Where the balls of a linear guide make their U-turn, something has to support them on the inside of the bend. That is this insert; 12,000 are needed a year.

Take the centre of the turn, on the guide block's end face, as datum. Balls of 2.5 mm run round it on a radius of 2.5, in a path 2.8 wide, at up to 250 mm/s in grease. The outer cover leaves a half-round pocket of radius 1.8, 3.6 high, and below it a notch 2.0 wide and 1.3 deep.

The insert also locates the cover on the block. On a line 2.7 below the datum, the cover has a hole of 1.35 mm, 3.8 deep, and the block one of 1.5 mm, 1.9 deep. It must stay in the cover during handling and slip freely into the block.

A piece this small, with a curved groove and 12,000 needed yearly, is a moulding. Acetal suits the sliding balls.

The body is half a roller of radius 1.7 and 3.4 high, flat against the block, with 0.1 to spare in the pocket. Its groove follows the 2.8 mm path and leaves a core of radius 1.1.

A foot 1.8 wide and 1.2 thick carries one straight 1.4 mm peg that points both ways. It reaches 3.4 into the cover, where it is 0.05 tight and holds the insert. The other end reaches 1.5 into the block with 0.1 of play, and so pilots the cover. Both ends stop 0.4 short of their holes' floors, so the flat face can seat, and have 0.3 chamfers to find the holes.

CAD program (OpenSCAD, mm):

```openscad
// Return guide. The inside of a turn: half a grooved roller, flat on x = 0, on a foot with a peg each way.

$fn = 96;
eps = 0.01;

BALL_Z = 21;
PATH_D = 2.8;
TURN_R = 2.5;
GUIDE_R = 1.7;
GUIDE_H = 3.4;
// it carries a peg that is pressed into the cover, and whose other end pilots both in the block
GUIDE_FOOT_W = 1.8;
GUIDE_FOOT_T = 1.2;
PEG_D = 1.4;
PEG_Z = 18.3;
PEG_IN_COVER = 3.4;
PEG_IN_BLOCK = 1.5;
PEG_LEAD = 0.3;

drop = BALL_Z - PEG_Z;

module roller() {
    rotate([0, 0, -90])
        rotate_extrude(angle = 180)
            difference() {
                translate([0, -GUIDE_H / 2])
                    square([GUIDE_R, GUIDE_H]);
                translate([TURN_R, 0])
                    circle(d = PATH_D);
            }
}

module foot() {
    rotate([90, 0, 90])
        linear_extrude(GUIDE_FOOT_T)
            translate([0, -drop]) {
                circle(d = GUIDE_FOOT_W);
                translate([-GUIDE_FOOT_W / 2, 0])
                    square([GUIDE_FOOT_W, drop - GUIDE_H / 2 + eps]);
            }
}

module peg() {
    r = PEG_D / 2;
    translate([0, 0, -drop])
        rotate([0, 90, 0])
            rotate_extrude()
                polygon([
                    [0, -PEG_IN_BLOCK],
                    [r - PEG_LEAD, -PEG_IN_BLOCK],
                    [r, -PEG_IN_BLOCK + PEG_LEAD],
                    [r, PEG_IN_COVER - PEG_LEAD],
                    [r - PEG_LEAD, PEG_IN_COVER],
                    [0, PEG_IN_COVER]
                ]);
}

union() {
    roller();
    foot();
    peg();
}
```
